- Carries one load roller of a pallet stacker. The roller turns; the axle stands still.
- Datum: the roller's middle.
- Two 6204 bearings (20 mm bore, 14 mm wide) sit flush in the ends of the roller, which is 70 mm wide.
- A loose spacer, 5.7 mm long, stands between each bearing and a side plate.
- The side plates are 8 mm thick, with their inner faces at ±41 mm and 16 mm holes. Two axles and two plates form one frame, which must keep its width so that the bearings are never squeezed.
- Fixed steel cheeks stand at ±50 mm.
- Load: normally 3.65 kN, and 7.3 kN when the neighbouring roller hangs free over a gap.
- Dusty concrete floors.
- 800 a year.

Bearings, plates and cheeks leave little length to spare, so the axle itself has to set the frame's width. It is turned from C45 with a 20 mm middle and a shoulder at each end, 82 mm apart. The plates stop on these. Roller and spacers add up to 81.4 mm, which leaves 0.6 mm of end play.

The ends are 16.04 mm in diameter, a press fit in the 16 mm holes, with 0.8 mm chamfers to start them. They finish flush with the plates at ±49 mm, 1 mm clear of the cheeks. A nut or circlip would not fit there.

With 7.3 kN on one roller, each bearing passes on 3.65 kN, 17 mm from the middle of its plate. That bends the 20 mm section with 3,650 x 17 / 785 = 79 MPa. At the 16 mm neck it is 36 MPa, since the lever is only 4 mm.

The part in CadQuery (millimetres):

```python
"""Roller axle. Carries two 6204 bearings; its ends are pressed into the rocker plates."""

import cadquery as cq

PRESS = 0.04
ROCKER_T = 8
AXLE_D = 20
AXLE_END = 16
AXLE_SHOULDER = 41


def turned(points):
    """Revolves an outline of (radius, z) about z."""
    return cq.Workplane("XZ").polyline(points).close().revolve(360, (0, 0, 0), (0, 1, 0))


r, end, tip = AXLE_D / 2, (AXLE_END + PRESS) / 2, AXLE_SHOULDER + ROCKER_T
half = [(r, AXLE_SHOULDER - 0.5), (r - 0.5, AXLE_SHOULDER), (end, AXLE_SHOULDER), (end, tip - 0.8), (end - 0.8, tip), (0, tip)]
axle = turned([*[(x, -z) for x, z in half[::-1]], *half])

result = axle
```
